Each motor has two of these, so 6,000 a year. They bring 24 V through the plastic rear cover: 0.7 A running, 2.3 A at stall.

Take the cover's outer face as datum. The slot is 0.76 x 1.92 mm and 3.5 mm long through cover and post, centred 10.8 mm from the motor's axis, with its long side roughly radial. Inside, a 0.6 mm copper braid is soldered on 6 mm from the datum. Outside, the machine builder solders a lead to a standard 2.8 x 0.8 mm tab and will tug at it, so the terminal must not move either way. A 14 mm bearing boss stands 4 mm out from the cover on the motor's axis. Stay below its top, and inside the motor's 35 mm outline.

Brass C260 bends and solders well, and at 6,000 a year one blanking and bending tool makes the whole piece. Tin keeps it solderable.

The strip is 0.76 mm thick. The leg is 2 mm wide, 0.08 mm more than the slot, so its edges bite. It reaches 7 mm in, past the braid's joint. Its section is 1.5 mm², but the staking notches it to 1.2 mm wide between cover and braid. That leaves 0.9 mm², about 2.5 A/mm² at stall, still light for so short a neck.

Outside, the leg widens to the 2.8 mm tab, and the two 0.4 mm shoulders stop it on the cover. Inside, both edges are staked out by 0.4 mm over the end of the post, so a tug on the lead cannot draw it out.

The tab is bent over by 75 degrees on a 0.8 mm radius. Its end then stands about 3.8 mm from the cover, just below the boss. It has a 1.2 mm eye to hook the lead in before soldering.

The part in FreeCAD (millimetres):

```python
"""Terminal. Both edges of the leg are staked out over the cover's post."""

import math
import FreeCAD as App
import Part
from FreeCAD import Vector

LEAD = 0.3  # lead-in chamfer
MOTOR_L = 57
CAN_L = 55  # length of the motor's can, up to the cover's seat
COVER_T = MOTOR_L - CAN_L
TAB_W = 2.8
TAB_T = 0.76
TAB_L = 7
TAB_ANGLE = 75
TAB_BEND_R, TAB_RISE, TAB_EYE, TAB_LEG_W, TAB_LEG_L, TAB_POST_H = 0.8, 0.5, 1.2, 2, 7, 1.5
TAB_CORNER = 1
TAB_EYE_INSET = 1.6
TAB_LUG_W = 0.4
TAB_LUG_L = 0.6


def extrude_profile(points):
    """Plate of the tab's thickness, centred on the YZ plane, from (y, z) points."""
    corners = [Vector(-TAB_T / 2, y, z) for y, z in points]
    return Part.Face(Part.makePolygon(corners + corners[:1])).extrude(Vector(TAB_T, 0, 0))


def make_terminal_blank():
    """Origin: the middle of the leg, on the cover's rear face. The leg points to +z, and the tab bends toward -x."""
    centre = Vector(-TAB_T / 2 - TAB_BEND_R, 0, -TAB_RISE)
    root = centre + Vector(math.cos(math.radians(TAB_ANGLE)), 0, -math.sin(math.radians(TAB_ANGLE))) * TAB_BEND_R
    leg = extrude_profile([
        (-TAB_W / 2, -TAB_RISE), (TAB_W / 2, -TAB_RISE), (TAB_W / 2, 0), (TAB_LEG_W / 2, 0),
        (TAB_LEG_W / 2, TAB_LEG_L - 2 * LEAD), (TAB_LEG_W / 2 - LEAD, TAB_LEG_L),
        (LEAD - TAB_LEG_W / 2, TAB_LEG_L), (-TAB_LEG_W / 2, TAB_LEG_L - 2 * LEAD),
        (-TAB_LEG_W / 2, 0), (-TAB_W / 2, 0),
    ])
    bottom = min(leg.Faces, key=lambda f: f.CenterOfMass.z)
    bend = bottom.revolve(centre, Vector(0, 1, 0), TAB_ANGLE)

    tab = Part.makeBox(TAB_L, TAB_W, TAB_T, Vector(0, -TAB_W / 2, 0))
    corners = [e for e in tab.Edges
               if abs(e.CenterOfMass.x - TAB_L) < 1e-6 and e.BoundBox.ZLength > TAB_T / 2]
    tab = tab.makeFillet(TAB_CORNER, corners)
    tab = tab.cut(Part.makeCylinder(TAB_EYE / 2, TAB_T + 2, Vector(TAB_L - TAB_EYE_INSET, 0, -1)))
    tab.Placement = App.Placement(root, App.Rotation(Vector(0, 1, 0), 90 + TAB_ANGLE))
    return leg.multiFuse([bend, tab]).removeSplitter()


blank, edge, root = make_terminal_blank(), TAB_LEG_W / 2, COVER_T + TAB_POST_H + TAB_LUG_L
lugs, notches = [
    [extrude_profile([
        (side * edge, root),
        (side * edge, root - way * TAB_LUG_L),
        (side * (edge + way * TAB_LUG_W), root - way * TAB_LUG_L),
    ]) for side in (1, -1)]
    for way in (1, -1)
]
terminal = blank.multiFuse(lugs).cut(notches)

result = terminal.removeSplitter()
Part.show(result)
```
